The rear skin of a framed solar panel insulates the cells and copper from anyone touching the back, in a system of up to 1000 V DC. It faces open air, salt and rain for 20 years, at -40 to +85 °C.

It is laminated with hot-melt film to a glass pane of 540 x 1055 mm. Glass, films and cells are 4.4 mm thick together. The frame's groove is 5.5 mm wide and also needs about 0.4 mm of silicone on each face of the laminate.

Three copper ribbons, 12 x 0.15 mm, come through to the rear 80 mm below the pane's top edge, at 0 and ±22 mm from its centreline, with their width across the panel. They are threaded by hand before laminating. A junction box is bonded over them, centred 105 mm below the top edge. Its open floor, 64 mm across by 60 mm, is later filled with potting, which must seal every opening. Make 20,000 a year.

PET film insulates, and a single sheet covers the back without a seam. Ordinary PET turns brittle and cracks in sun and damp heat well within 20 years, which could bare live copper, so the film must be a solar backsheet grade, stabilised against UV and hydrolysis. It is 0.3 mm thick: with the 4.4 mm stack that makes a 4.7 mm laminate, and leaves 0.4 mm of silicone on each face in the 5.5 mm groove. Insulation at 1000 V is still to be tested.

The finished sheet matches the glass at 540 x 1055 mm. It is die-cut 8 mm larger all round and trimmed after laminating, so small shifts in the press don't leave an edge bare.

Each ribbon has its own slit, 15 x 3 mm with round ends. That gives 1.5 mm at each end of the ribbon and about 1.4 mm on each face, enough to thread it by hand. Seven millimetres of sheet remain between slits. All three lie inside the box's open floor, at least 2.5 mm from its edge, so the potting can reach and fill them.

The part in OpenSCAD (millimetres):

```openscad
// Backsheet. The origin is at the sheet's middle, on the face toward the cells: y up the panel, z toward the back.

$fn = 96;

WIDTH = 545;
HEIGHT = 1060;
ROWS = 8;
CELL = 125;
PITCH = 127;
MARGIN = 17.5;  // from the panel's bottom edge to the cells
BACK_T = 0.3;
EDGE_IN = 2.5;
RIBBON_W = 12;
LEAD_DROP = 54;
LEAD_SLIT = 3;
POLE_PITCH = 22;
PANE_W = WIDTH - 2 * EDGE_IN;
PANE_H = HEIGHT - 2 * EDGE_IN;
ROW_Y = [for (j = [0 : ROWS - 1]) MARGIN + (CELL - HEIGHT) / 2 + j * PITCH];
HEAD_Y = ROW_Y[ROWS - 1] + CELL / 2;
POLES = [-POLE_PITCH, 0, POLE_PITCH];  // minus, centre tap, plus
RISE_Y = HEAD_Y - LEAD_DROP;

module lead_slits() {
    for (x = POLES)
        translate([x, RISE_Y])
            hull()
                for (side = [-1, 1])
                    translate([side * RIBBON_W / 2, 0])
                        circle(d = LEAD_SLIT);
}

module outline() {
    difference() {
        square([PANE_W, PANE_H], center = true);
        lead_slits();
    }
}

linear_extrude(height = BACK_T)
    outline();
```
